We need the frame of a classroom robot car; everything else mounts on it. Datum: centre of its top face, y rearward, z up, mm.

- Four gear motors: outward faces at x = ±56.7; 5.4 shafts at y = -49 and 64, z = -16.5. Toward the car's middle from each shaft: a 4 mm peg at 11, two M3 screws at 20.5, 8.75 above and below.
- Wheel hubs begin at x = ±58.2.
- Servo from below: case 12.2 x 22.8 (y), centred at y = -60.7; M2 screws at y = -46.8 and -74.6.
- M3 screws: (±35, 8.5), (±35, 73.5), (±29, 41), (±52.5, -80), (±43, -70), (±52.5, -5), (±52.5, 80).
- Eleven leads rise near y = -5; largest plug 7.6 x 2.5.
- Pupils' M4 screws: 10 mm grid, to (±50, ±80).

Loads: 2.5 N on top; at each tread (x = ±74.5, z = -49.5) 2.2 N up, 1.4 N sideways. Keep 15 above the floor, under 160 g. 2,000 yearly.

The motor faces and the top belong on one piece, so I bend both long edges of a 0.8 mm DC01 sheet down. Motor faces 113.4 mm apart plus two sheets make it 115 wide; the grid's last rows at ±80 plus 5 mm make it 170 long.

The edges are 8.5 mm lips that grow into four tabs, 30 deep and 35 long. They end 19.5 mm above the floor. Tabs and lips share a bend line, so two bends finish the part. Radii of 1.5 mm ease the inner corners beside the tabs.

All holes are cut flat by laser, which needs no die at 2,000 a year. Grid holes are 4.5 mm; those that would crowd the servo, the lead slot or an M3 hole are left out. The slot is 20 x 6 mm, so the plugs pass.

The 2.5 N load gives about 20 MPa: 71 N mm on a 60 mm strip less its holes. The wheels bend the deck harder. At the outermost grid holes, x = 50, a tread gives 2.2 x 24.5 + 1.4 x 49.5 = 123 N mm; on a tab's 35 mm less four holes that is about 68 MPa. DC01 can be counted on for 140 MPa before it yields, so it holds. Powder coat stops rust.

The model, in CadQuery:

```python
"""Deck. The top face lies on z = 0."""

import math
import cadquery as cq

SIDES = (1, -1)  # left, right
FRONT_AXLE, REAR_AXLE = -49, 64
SHEET, BEND_R = 0.8, 0.8
DECK_L, DECK_W, LIP, TAB_DEPTH, AXLE_DROP = 170, 115, 8.5, 30, 16.5
TAB_OUT, TAB_IN = 10, 25  # from the axle, toward the car's end and toward its middle
CORNER_R, LIP_R, NOTCH_R = 3, 6, 1.5
GRID, GRID_D, GRID_COLUMNS, GRID_ROWS, MOUNT_D = 10, 4.5, 11, 17, 3.5
SHAFT_HOLE_D, EAR_HOLE_D = 8, 2.4
MODULE_HOLES = [(52.5, -80), (43, -70), (52.5, -5), (52.5, 80)]  # on each side, for the kit's small modules
SLOT_Y, SLOT_L, SLOT_W = -5, 20, 6
GRID_WEB = 2.8  # least metal between a grid hole and any other opening
BOLT_X = -20.5
BOLT_PITCH = 17.5
PIN_X = -11
PAN_Y = -66
SERVO_L = 22.8
SERVO_W = 12.2
SERVO_NOSE = 6.1
SERVO_MID = SERVO_NOSE - SERVO_L / 2
EAR_PITCH = 27.8
EAR_HOLES = [(0, PAN_Y - SERVO_MID + a * EAR_PITCH / 2) for a in SIDES]
BAY_Y = 41
POST_X = 70
POST_Y = 65
CELL_PITCH = 14.5
TRAY_HOLES = [(a * 2 * CELL_PITCH, 0) for a in SIDES]
POSTS = [(a * POST_X / 2, b * POST_Y / 2) for a in SIDES for b in SIDES]


def grid(at, pitch_x, pitch_y, columns, rows):
    return [(at[0] + (i - (columns - 1) / 2) * pitch_x, at[1] + (j - (rows - 1) / 2) * pitch_y) for i in range(columns) for j in range(rows)]


def mount_holes():
    return [(a * x, y) for x, y in MODULE_HOLES for a in SIDES] + [(x, BAY_Y + y) for x, y in POSTS + TRAY_HOLES]


def grid_holes():
    """The grid, less the holes that would crowd the servo's seat, the cable slot or a mounting hole."""
    def free(x, y):
        by_servo = abs(x) <= GRID and EAR_HOLES[1][1] < y < EAR_HOLES[0][1] or x == 0 and min(abs(y - v) for _, v in EAR_HOLES) < 0.8 * GRID
        by_slot = abs(x) <= SLOT_L / 2 and abs(y - SLOT_Y) < GRID
        return not by_servo and not by_slot and all(math.dist((x, y), p) > (GRID_D + MOUNT_D) / 2 + GRID_WEB for p in mount_holes())
    return [p for p in grid((0, 0), GRID, GRID, GRID_COLUMNS, GRID_ROWS) if free(*p)]


AXLES = [(FRONT_AXLE, 1), (REAR_AXLE, -1)]  # y, and the way to the car's middle
TABS = [sorted((y - way * TAB_OUT, y + way * TAB_IN)) for y, way in AXLES]
TAB_HOLES = [  # y, depth under the deck's top, diameter: the TT gear motor's shaft, peg and screws
    hole for y, way in AXLES for hole in [(y, AXLE_DROP, SHAFT_HOLE_D), (y - way * PIN_X, AXLE_DROP, GRID_D),
                                          *[(y - way * BOLT_X, AXLE_DROP + a * BOLT_PITCH / 2, MOUNT_D) for a in SIDES]]]
SERVO_WINDOW = (SERVO_W + 0.5, SERVO_L + 0.5)

channel = (
    cq.Workplane("XY")
    .box(DECK_W, DECK_L, TAB_DEPTH, centered=(True, True, False))
    .translate((0, 0, -TAB_DEPTH))
    .edges("|Y and >Z").fillet(BEND_R + SHEET)
)
inside = (
    cq.Workplane("XY")
    .box(DECK_W - 2 * SHEET, 2 * DECK_L, 2 * TAB_DEPTH, centered=(True, True, False))
    .translate((0, 0, -SHEET - 2 * TAB_DEPTH))
    .edges("|Y and >Z").fillet(BEND_R)
)
channel = channel.cut(inside)

side = cq.Workplane("XY").box(2 * DECK_W, DECK_L, 2 * LIP)
for start, end in TABS:
    tab = cq.Workplane("XY").box(2 * DECK_W, end - start, TAB_DEPTH, centered=(True, False, False))
    side = side.union(tab.translate((0, start, -TAB_DEPTH)))
side = (
    side.edges("|X")
    .filter(lambda e: abs(e.Center().z + LIP) < 0.1 and abs(e.Center().y) < DECK_L / 2 - 1)
    .fillet(NOTCH_R)
)
side = (
    side.edges("|X")
    .filter(lambda e: e.Center().z < 0 and abs(e.Center().y) > DECK_L / 2 - 0.1)
    .fillet(LIP_R)
)
side = side.edges("|X and <Z").fillet(CORNER_R)

deck = channel.intersect(side)
for y, depth, d in TAB_HOLES:
    deck = deck.cut(cq.Workplane("YZ").center(y, -depth).circle(d / 2).extrude(DECK_W, both=True))

for places, d in ((grid_holes(), GRID_D), (mount_holes(), MOUNT_D), (EAR_HOLES, EAR_HOLE_D)):
    deck = deck.cut(cq.Workplane("XY").pushPoints(places).circle(d / 2).extrude(-SHEET))
# for a 9 g micro servo
deck = deck.cut(cq.Workplane("XY").center(0, PAN_Y - SERVO_MID).rect(*SERVO_WINDOW).extrude(-SHEET))
# the motor and servo leads come up here
deck = deck.cut(cq.Workplane("XY").center(0, SLOT_Y).slot2D(SLOT_L, SLOT_W).extrude(-SHEET))

result = deck
```
